We need the left rear arm of a small folding quadcopter. It links a turning hinge pivot to a motor. Datum: the point where the pivot's axis leaves the body's hinge face, with the arm folded forward.

The axis is level and points outward and forward, 60 degrees from the body's length. To open, the arm swings 174 degrees about it, down and back. The pivot's head is 9.2 mm across with level flats 8.4 mm apart, and lies 2.9 to 7.0 mm out from the face. Its two tapped M1.6 holes, one above and one below, are 5.0 mm out. Stop parts of 5.05 mm radius fill the space up to 2.9 mm. The hinge's flange and its two screw heads reach 7.9 mm to either side of the axis, and stand up to 1.4 mm out from the face.

The motor seat is 67 mm forward, 4 mm outward and 2.3 mm down, and faces the ground. The motor's base is 13.8 mm across, with three M1.6 screws at 5.2 mm radius; a shaft end with a 4 mm clip stands 1.25 mm behind the seat. The 18.5 mm bell starts 5.5 mm from it.

Three 0.8 mm leads come out of the pivot's end. The body's side lies 4.3 mm inward, and its shoulder overhangs the hinge 6.6 mm above the axis. Thrust is 1.4 N at most. Yearly need: one million.

Thrust tries to turn the arm about the pivot with 1.4 N x 56 mm = 78 N mm. A socket with two flats takes that, with about 0.07 mm of clearance on each, and the two screws then hold the arm on. Their heads sit in counterbores above and below.

I mould the arm in 30 % glass-filled nylon. The beam is a channel that opens toward the body, so the leads can be laid in before a bonded cover closes it. Two low ribs under the cover leave the leads' way free above them. From the pivot's end a passage leads the wires round into the channel.

The knuckle starts 1.55 mm from the hinge face, and is hollowed round the stop parts. At the other end a cup surrounds the motor. Its web is 1 mm thick, with a 4.7 mm hole for the shaft's clip, and its rim ends 0.5 mm short of the bell. A recess behind the web takes a cap over the screws.

CAD program (CadQuery, mm):

```python
"""Left rear arm, folded, in the body's coordinates: forward is -x, outward -y and up +z. The brief's datum is PIVOT_AT."""

import math
import cadquery as cq


def tan(degrees):
    return math.tan(math.radians(degrees))


def polar(radius, degrees):
    return radius * math.cos(math.radians(degrees)), radius * math.sin(math.radians(degrees))


WALL, THIN = 1.0, 0.9  # outer wall, to which the channel adds 0.2; the bonded cover
DRAFT = 1.0
GLUE = 0.03
COUNTERBORE = 3.0
PIVOT_AT = (49.35, -26.5, 20.2)
PIVOT_TURN = -30
PIVOT = cq.Plane(PIVOT_AT, xDir=(*polar(1, PIVOT_TURN), 0), normal=(*polar(1, PIVOT_TURN - 90), 0))  # along the frame's face, up, outward
CUP_RIM, CUP_WEB, CUP_END, CUP_POCKET_R, CAP_R = 5.0, -1.0, -2.6, 8.5, 8.3
MOTOR_SCREW_R = 5.2
MOTOR_THREAD = 1.6
REAR_RIBS = (8, 28)
REAR_HALF, REAR_GAP, REAR_INNER_Y, REAR_OUTER_Y = 6.25, 1.55, -22.8, -32.0
REAR_BEAM = [(-59.5, -41.2, 6.25), (-52, -37.4, 6.25), (-46, -33.1, 6.2), (-38, -28.3, 5.7), (-20, -17.9, 5.7), (-14.5, -15, 5.9), (-10, -13.4, 6.2),
             (-6, -12.6, 6.25), (0, -12.1, 6.25), (7.5, -11.4, 6.25)]
REAR_CUP, REAR_CUP_R, REAR_SEAT_Z = (-17.6, -30.5), (9.9, 9.1), 17.9
REAR_CHANNEL = [(-10.9, 15.55), (38.6, 15.55), (38.6, 25.3), (0.5, 25.3), (-7, 18.4), (-10.9, 17.6)]
HEAD_D, HEAD_FLATS, HEAD_END, ARM_SCREW_OUT, ARM_SCREW_SEAT = 9.2, 8.4, 7.0, 5.0, 5.4
STOP_R = 5.05
STOP_Z = 2.9


def rect(x0, x1, y0, y1, radius=0):
    return [(x0, y0, radius), (x1, y0, radius), (x1, y1, radius), (x0, y1, radius)]


def inset(points, by):
    """The outline through (x, y, radius) corners, moved inward."""
    spots = [cq.Vector(*p[:2]) for p in points]
    hand = math.copysign(1, sum(a.cross(b).z for a, b in zip(spots, spots[1:] + spots[:1])))
    moved = []
    for k, (p, spot) in enumerate(zip(points, spots)):
        come, go = (spot - spots[k - 1]).normalized(), (spots[(k + 1) % len(spots)] - spot).normalized()
        a, b = cq.Vector(-come.y, come.x) * hand, cq.Vector(-go.y, go.x) * hand
        to = spot + (a + b) * (by / (1 + a.dot(b)))
        radius = max(p[2] - by * math.copysign(1, come.cross(go).z * hand), 0.15) if p[2:] and p[2] else 0
        moved.append((to.x, to.y, radius))
    return moved


def outline(points, z=0, on=cq.Plane.XY()):
    """A closed wire through (x, y, radius) corners, at height z over a plane."""
    spots = [cq.Vector(*p[:2]) for p in points]
    corners = []
    for k, (p, spot) in enumerate(zip(points, spots)):
        if p[2:] and p[2]:
            back, ahead = (spots[k - 1] - spot).normalized(), (spots[(k + 1) % len(spots)] - spot).normalized()
            half = math.acos(back.dot(ahead)) / 2
            reach = p[2] / math.tan(half)
            corners.append([spot + back * reach, spot + (back + ahead).normalized() * (p[2] * (1 / math.sin(half) - 1)), spot + ahead * reach])
        else:
            corners.append([spot])
    start = corners[0][0]
    sketch = cq.Workplane(on).workplane(offset=z).moveTo(start.x, start.y)
    for k, corner in enumerate(corners):
        if k:
            sketch = sketch.lineTo(corner[0].x, corner[0].y)
        if len(corner) == 3:
            sketch = sketch.threePointArc(corner[1], corner[2])
    return sketch.close()


def loft(sketches, ruled=False):
    return cq.Workplane(obj=cq.Solid.makeLoft([sketch.val() for sketch in sketches], ruled))


def stack(levels, on=cq.Plane.XY()):
    """A ruled solid through (z, outline) levels."""
    return loft([outline(points, z, on) for z, points in levels], ruled=True)


def prism(points, z0, z1, draft=0, on=cq.Plane.XY()):
    """The outline at z0, drawn to z1 and narrowing by the draft."""
    if not draft:
        return outline(points, z0, on).extrude(z1 - z0)
    return stack([(z0, points), (z1, inset(points, abs(z1 - z0) * tan(draft)))], on)


def turned(profile, at=(0, 0), on=cq.Plane.XY()):
    """A (radius, z, corner radius) profile, revolved about a plane's normal."""
    side = cq.Plane(on.toWorldCoords((*at, 0)), xDir=on.xDir, normal=on.yDir * -1)
    return outline(profile, on=side).revolve(360, (0, 0), (0, 1))


def post(at, d, z0, z1, draft=0, on=cq.Plane.XY()):
    """A round boss or hole, d across at z0 and narrowing toward z1."""
    return turned([(0, z0), (d / 2, z0), (d / 2 - abs(z1 - z0) * tan(draft), z1), (0, z1)], at, on)


def even(rows, count):
    """Rows at even steps, on curves that pass through the given ones and never overshoot them."""
    steps = [math.hypot(b[0] - a[0], max(abs(v - u) for u, v in zip(a[1:], b[1:]))) for a, b in zip(rows, rows[1:])]
    rates = [[(v - u) / h for u, v in zip(a, b)] for a, b, h in zip(rows, rows[1:], steps)]
    slopes = [rates[0], *([2 * p * q / (p + q) if p * q > 0 else 0 for p, q in zip(a, b)] for a, b in zip(rates, rates[1:])), rates[-1]]
    out = []
    for i in range(count):
        s, k = i * sum(steps) / (count - 1), 0
        while k < len(steps) - 1 and s > steps[k]:
            s, k = s - steps[k], k + 1
        t, h = s / steps[k], steps[k]
        out.append([(1 + 2 * t) * (1 - t) ** 2 * a + t * (1 - t) ** 2 * h * p + t * t * (3 - 2 * t) * b + t * t * (t - 1) * h * q
                    for a, b, p, q in zip(rows[k], rows[k + 1], slopes[k], slopes[k + 1])])
    return out


REAR_SEAT = cq.Plane((*REAR_CUP, REAR_SEAT_Z), xDir=(-1, 0, 0), normal=(0, 0, -1))
MOTOR_SCREWS = [polar(MOTOR_SCREW_R, 90 * k) for k in (1, 2, 3)]  # three of four quarter points, so that the motor fits only one way round


def beam_section(inner, outer, bottom, top_outer, top_inner, mid, radius):
    """Flat on the inner side, where the cover lies, and drafted both ways from mid on the outer."""
    lean = tan(2.5)
    return [(inner, bottom, 0.5), (outer + (mid - bottom) * lean, bottom, radius * 0.55), (outer, mid, 8), (outer + (top_outer - mid) * lean, top_outer, radius), (inner, top_inner, 0.6)]


def cup_pockets(seat):
    """Motor pocket, screw holes and the cap's recess."""
    return [
        post((0, 0), 4.7, CUP_WEB - 0.1, 0.2, -6, seat),
        turned([(0, 0), (CUP_POCKET_R - 0.55, 0, 0.3), (CUP_POCKET_R + 0.05, CUP_RIM + 0.5), (0, CUP_RIM + 0.5)], on=seat),
        post((0, 0), 2 * CAP_R + 0.35, CUP_END - 1, CUP_WEB, 6, seat),
        *(post(at, MOTOR_THREAD + 0.1, CUP_WEB - 0.1, 0.2, -6, seat) for at in MOTOR_SCREWS),
    ]


def channel(deep, mouth, y_deep, y_mouth):
    """The hollow of an arm, open on its inner side, from its side profiles."""
    return stack([(-y_deep, inset(deep, 0.8)), (-y_deep - 1.1, deep), (-y_mouth, mouth)], cq.Plane.XZ())


def rear_mid(along):
    """Height of the rear beam's widest line, from the pivot's axis."""
    return max(min((along + 14) * 0.13, 0), -3.7)


def rear_channel():
    """Its rear end runs along the pivot's axis."""
    deep, mouth = REAR_OUTER_Y + WALL + 0.2, REAR_INNER_Y + 0.5
    ended = lambda by: [(x + by * (x > 30), z) for x, z in REAR_CHANNEL]
    return channel(inset(ended((REAR_INNER_Y - deep - 1.1) * tan(PIVOT_TURN)), 0.12), ended(0.5 * tan(-PIVOT_TURN)), deep, mouth)


def rear_rib(x):
    skew = (REAR_OUTER_Y + 0.7 - REAR_INNER_Y + THIN + GLUE) * tan(-PIVOT_TURN)
    return stack([(-REAR_OUTER_Y - 0.7, rect(x + skew - 0.65, x + skew + 0.65, 15.1, 18.4)), (THIN + GLUE - REAR_INNER_Y, rect(x - 0.55, x + 0.55, 15.1, 18.3))], cq.Plane.XZ())


def rear_socket():
    """The room of the stop, the seat of the pivot's head, and the way of the wires from its end to the beam."""
    head = post((0, 0), HEAD_D + 0.25, 0, HEAD_END, DRAFT / 2, PIVOT).intersect(
        prism(rect(-6, 6, -HEAD_FLATS / 2 - 0.11, HEAD_FLATS / 2 + 0.11), 0, HEAD_END, DRAFT / 2, PIVOT))
    return [
        post((0, 0), 2 * STOP_R + 0.35, 0, STOP_Z + 0.1, DRAFT / 2, PIVOT),
        head,
        prism(rect(-4.4, 3.4, -3.1, 3.1, 1.5), 0, 10.6, DRAFT, PIVOT),
        prism(rect(-9, 0, -1.5, 1.5), 0, 10.8, DRAFT, PIVOT),
        prism(rect(-12.5, -5.8, -4.4, 4.4, 1), -1, 11, DRAFT, PIVOT),
    ]


def make_rear_arm_left():
    flat = cq.Plane(PIVOT_AT, xDir=PIVOT.xDir, normal=(0, 0, 1))
    cross = cq.Plane(PIVOT_AT, xDir=flat.yDir, normal=flat.xDir)
    inner = lambda along: (REAR_INNER_Y - PIVOT_AT[1] - along * flat.xDir.y) / flat.yDir.y
    wide, narrow = REAR_CUP_R

    # beam and knuckle
    arm = loft([outline(beam_section(inner(along), outer, -depth, REAR_HALF - 0.15, REAR_HALF, rear_mid(along), 2.0), along, cross)
                for along, outer, depth in even(REAR_BEAM, 26)])
    arm = arm.cut(prism(rect(-14, 12, -9, 9), REAR_GAP, -12, on=PIVOT))
    arm = arm.cut(prism(rect(0, 12, -9, 9), 0, 14, on=PIVOT).cut(post((0, 0), 2 * REAR_HALF + 0.35, -1, 15, on=PIVOT)))

    # ramp down to the motor cup
    arm = arm.cut(turned([(0, CUP_END + 0.5), (9.6, CUP_END + 0.5, 4), (16.5, CUP_END - 6.5), (0, CUP_END - 6.5)], on=REAR_SEAT))
    arm = arm.union(turned([(0, CUP_END), (narrow, CUP_END, 0.4), (wide, CUP_RIM - 1.4, 6), (wide - 0.05, CUP_RIM, 0.5), (0, CUP_RIM)], on=REAR_SEAT))

    # hollows
    for pocket in cup_pockets(REAR_SEAT):
        arm = arm.cut(pocket)
    arm = arm.cut(rear_channel())
    for x in REAR_RIBS:
        arm = arm.union(rear_rib(x))
    for room in rear_socket():
        arm = arm.cut(room)
    at = PIVOT.toWorldCoords((0, 0, ARM_SCREW_OUT)).toTuple()[:2]
    arm = arm.cut(post(at, MOTOR_THREAD + 0.2, 10, 30))
    for way in (-1, 1):
        arm = arm.cut(post(at, COUNTERBORE, PIVOT_AT[2] + way * ARM_SCREW_SEAT, PIVOT_AT[2] + way * 8, -15))
    return arm


result = make_rear_arm_left()
```
